A welding robot's turret may turn almost half a turn each way, then must be stopped mechanically. A sliding piece in a slot at the rear of the fixed base is pushed by a lug on the turning part. Heights are from the slot's floor.
- Slot: 36 mm wide, 15 mm deep, its middle 215 mm from the turning axis. An end pad stands 46 mm to each side of centre.
- The piece must slide 23 mm each way before it meets a pad.
- Lug: 36 mm wide, at 198 to 227 mm radius, its underside at height 19 mm. The turning rim passes at 32 mm.
- A 2 mm sheet keeper on top of the slot laps 6 mm over its outer edge.
- Crash: 40 kN on average along the slot.
- Grinding dust and splashes. 300 a year.

The pads stand 92 mm apart and the travel is 46 mm, so the foot is 46 mm long. It is 35.4 mm wide, with 0.3 mm of play on each side, and stops 0.3 mm below the slot's top so that the keeper doesn't pinch it.

A tooth of 28 x 24 mm rises to 30 mm. It overlaps the lug by 11 mm and stays 2 mm under the rim. It starts 7 mm in from the slot's outer edge, which leaves the keeper a ledge of the foot to hold.

The crash force acts 6 mm above a step at the tooth's root: 40,000 x 6 / (28 x 24² / 6) = 89 MPa, which C45 carries. The force also tips the foot. It acts 17 mm above the pad's middle, so it lifts the end away from the pad with about 40,000 x 17 / 46 = 15 kN. The 2 mm keeper, of mild steel, bends at 235 x 46 x 2² / 4 / 3 = 3.6 kN even if it is gripped right at the slot's edge. So a block with a plain tooth would tip until the tooth jams under the rim. That is why the step is there, on both pushed sides, as wide as the tooth, 4 mm long and up to 18.5 mm high: the lug's underside stops it after 0.5 mm. The step lies about 37 mm from the end on which the foot tips, so the lug holds it down with 40,000 x 17 / 37 = 18 kN. Late in a crash the lug stands 5 degrees aslant and covers only some 3 mm of the step: 18,000 / (28 x 3) = 214 MPa, which C45 carries. The keeper's designer is asked to lengthen its window to suit, from 62 to 66 mm each way from the slot's middle: a crash shortens the soft aluminium behind the pad by 20 mm and can squeeze the 6 mm pad flat, which brings the step's end to 12 + 4 + 23 + 20 + 6 = 65 mm. Whether the foot stays down in a crash has to be tested.

The piece is milled from bar in one holding, turned over and faced. Zinc plating keeps it from rusting fast in the slot.

The model, in build123d, without the keeper:

```python
"""Stop block. The turning axis is z, and z = 0 is the base's underside, 130 below the slot's floor. The slot runs along y, with its outer edge toward -x."""

import math
from build123d import *

CENTRE = (0, 0)


def point(axis, level, place=CENTRE):
    u, v = place
    return Vector({"X": (level, u, v), "Y": (u, level, v), "Z": (u, v, level)}[axis[-1]])


def across(axis, level):
    return {"X": Plane.YZ.offset(level), "Y": Plane.XZ.offset(-level), "Z": Plane.XY.offset(level)}[axis[-1]]


def rounded(u0, u1, v0, v1, r):
    return [(u1 - r, v0 + r, r), (u1 - r, v1 - r, r), (u0 + r, v1 - r, r), (u0 + r, v0 + r, r)]


def tangents(circles):
    """The outward normal of the line from each circle (u, v, r) to the next, anticlockwise; r < 0 is a hollow."""
    normals = []
    for (u, v, r), (u2, v2, r2) in zip(circles, circles[1:] + circles[:1]):
        a = math.atan2(v2 - v, u2 - u) - math.acos((r - r2) / math.hypot(u2 - u, v2 - v))
        normals.append(Vector(math.cos(a), math.sin(a)))
    return normals


def outline(circles, inset=0.0):
    """Arcs and tangent lines round these circles, drawn `inset` further in."""
    if len(circles) == 1:
        return Wire.make_circle(circles[0][2] - inset, Plane(circles[0][:2]))
    normals, arcs = tangents(circles), []
    for (u, v, r), a, b in zip(circles, normals[-1:] + normals, normals):
        turn = math.copysign(1, r)
        middle = Vector(b.Y - a.Y, a.X - b.X).normalized() * turn
        left = turn * max(turn * (r - inset), 1)
        centre = Vector(u, v) + middle * ((r - inset - left) / max(middle.dot(a), 0.2))
        arcs.append([centre + n * left for n in (a, middle, b)])
    return Wire([e for arc, after in zip(arcs, arcs[1:] + arcs[:1]) for e in (Edge.make_three_point_arc(*arc), Edge.make_line(arc[2], after[0]))])


def prism(axis, circles, a, b, inset=0.0):
    return Solid.extrude(across(axis, a) * Face(outline(circles, inset)), point(axis, b - a))


STOP_X = (-233, -197)
STOP_FLOOR = 130
STOP_SEAT = 145
STOP_FOOT = 46
STOP_TOOTH = rounded(-226, -198, -12, 12, 2)
STOP_TOOTH_TOP = 160
STOP_STEP, STOP_STEP_TOP = rounded(-226, -198, -16, 16, 2), 148.5  # in a crash the lug's underside, at 149, keeps the step from rising
STOP_BLOCK_FOOT, STOP_FOOT_TOP = rounded(STOP_X[0] + 0.3, STOP_X[1] - 0.3, -STOP_FOOT / 2, STOP_FOOT / 2, 2), STOP_SEAT - 0.3

with BuildPart() as block:
    add([prism("Z", STOP_BLOCK_FOOT, STOP_FLOOR, STOP_FOOT_TOP), prism("Z", STOP_STEP, STOP_FOOT_TOP, STOP_STEP_TOP), prism("Z", STOP_TOOTH, STOP_STEP_TOP, STOP_TOOTH_TOP)])

result = block.part
```
